Our single-cylinder diesel has a balance shaft that turns at crank speed in the opposite direction, 3,000 rpm. This gear sits on the crankshaft and drives it.

The balance shaft's axis is 90 mm from the crank's. Its own gear has module 2, a 20 degree pressure angle and a 13 mm face. The crank's seat is 42.03 across and ends at a shoulder with a 1.5 mm fillet. A 6 mm key stands 2.5 above the seat, in line with the crankpin. It starts 6 mm from the shoulder and runs on into the next gear.

With the pin at top dead centre, the balance shaft lies 110 degrees from the key, anticlockwise seen from the alternator. The mating gear has a tooth gap on that line. The timing gears begin 15 mm from the shoulder.

The balance weight's pull goes into its own bearings, so the teeth carry only friction and changes of speed. Splash oil reaches them. 3,000 a year.

Equal and opposite speeds at 90 mm centres call for two gears of 90 pitch diameter, which in module 2 means 45 teeth each. The teeth are 0.12 mm thin, for backlash.

At 3,000 rpm they meet at 3.14 x 0.09 x 50 = 14 m/s, so wear matters more than strength. C45 can be induction-hardened on the teeth. The blank is turned from bar, broached and hobbed, and the bore is ground afterwards.

The face is 13 wide like its mate's, and leaves 2 mm to the timing gears. The bore is 42, or 0.03 tight on its seat. The keyway reaches 23.9 from the axis, 0.4 above the key, so the key locates by its sides only.

One tooth is centred 110 degrees from the keyway, to enter the mate's gap. That places the balance weight correctly against the piston, but only if this very tooth enters the gap. All 45 look alike, and one tooth out sets the weight 360 / 45 = 8 degrees wrong. So a 1.5 mm punch dot marks this tooth, 40 mm from the axis on the face toward the timing gears. It is punched before the teeth are hardened. The mate's designer is asked for the same dot under the gap, 40 mm from that gear's axis and on the same face. The gears are meshed with the two dots next to each other, 90 - 2 x 40 = 10 mm apart.

A 1.8 mm chamfer at one end of the bore clears the crank's 1.5 fillet. Without it, the gear would not reach the shoulder.

CAD program (FreeCAD, mm):

```python
"""Balance drive gear. Its bore is chamfered for the crank's fillet.

x runs from the crank's shoulder toward the alternator. Angles count from y, so the keyway, on z, is at 90.
"""

from math import acos, cos, degrees, radians, sin, tan
import FreeCAD as App
import Part
from FreeCAD import Vector

GEAR_SEAT_D = 42
GEAR_M = 2
BALANCE_ANGLE = 200
ROOT_FILLET = 0.3  # of the module
BALANCE_TEETH = 45
GEAR_W = 13

X = Vector(1, 0, 0)


def polar(r, angle):
    return Vector(0, r * cos(radians(angle)), r * sin(radians(angle)))


def joined(arcs):
    """The face inside a chain of arcs (start, middle, end), with straight lines between them."""
    edges = []
    for arc, following in zip(arcs, arcs[1:] + arcs[:1]):
        edges.append(Part.Arc(*arc).toShape())
        edges.append(Part.makeLine(arc[-1], following[0]))
    return Part.Face(Part.Wire(edges))


def corner_arc(before, corner, after, r):
    a, b = (before - corner).normalize(), (after - corner).normalize()
    half = a.getAngle(b) / 2
    return [
        corner + a * (r / tan(half)),
        corner + (a + b).normalize() * (r / sin(half) - r),
        corner + b * (r / tan(half)),
    ]


def gear(module, teeth, first=0, backlash=0.12):
    """Involute teeth of 20 degrees with rounded roots, one of them centred on the angle first."""
    pitch = module * teeth / 2
    base, tip, root = pitch * cos(radians(20)), pitch + module, pitch - module * 1.25

    def involute(r):
        return degrees(tan(acos(base / r)) - acos(base / r))

    def half(r):
        return 90 / teeth - degrees(backlash / 2 / pitch) + involute(pitch) - involute(r)

    low = max(base, root + ROOT_FILLET * module)
    flank, arcs = (low, low + 0.4 * (tip - low), tip), []
    for k in range(teeth):
        a = first + 360 * k / teeth
        for s in (-1, 1):
            side = [polar(r, a + s * half(r)) for r in flank]
            foot = corner_arc(
                polar(root, a + s * 180 / teeth),
                polar(root, a + s * half(max(base, root))),
                side[0],
                ROOT_FILLET * module,
            )
            if s < 0:
                arcs += [foot, side]
            else:
                arcs += [side[::-1], foot[::-1]]
    return joined(arcs)


KEY_W = 6
JOURNAL_FILLET = 1.5

HUB_CHAMFER = JOURNAL_FILLET + 0.3
TIMING_DOT_D = 1.5
TIMING_DOT_R = 40  # from the axis; the mate needs the same under its gap

wheel = gear(GEAR_M, BALANCE_TEETH, BALANCE_ANGLE).extrude(X * GEAR_W)

# keyed bore
key_top = GEAR_SEAT_D / 2 + 2.9
keyway = Part.makeBox(GEAR_W, KEY_W, key_top, Vector(0, -KEY_W / 2, 0))
top_edges = [e for e in keyway.Edges if e.BoundBox.XLength > GEAR_W / 2 and e.CenterOfMass.z > key_top / 2]
keyway = keyway.makeFillet(0.5, top_edges)
wheel = wheel.cut(Part.makeCylinder(GEAR_SEAT_D / 2, GEAR_W, Vector(0, 0, 0), X))
wheel = wheel.cut(keyway)

# chamfer of the bore
chamfer_r = GEAR_SEAT_D / 2 + HUB_CHAMFER
wheel = wheel.cut(Part.makeCone(chamfer_r, 0, chamfer_r, Vector(0, 0, 0), X))

# punch dot under the tooth that enters the mate's gap
dot_at = polar(TIMING_DOT_R, BALANCE_ANGLE) + X * GEAR_W
wheel = wheel.cut(Part.makeCone(TIMING_DOT_D / 2, 0, TIMING_DOT_D / 2, dot_at, X * -1))

result = wheel
Part.show(result)
```
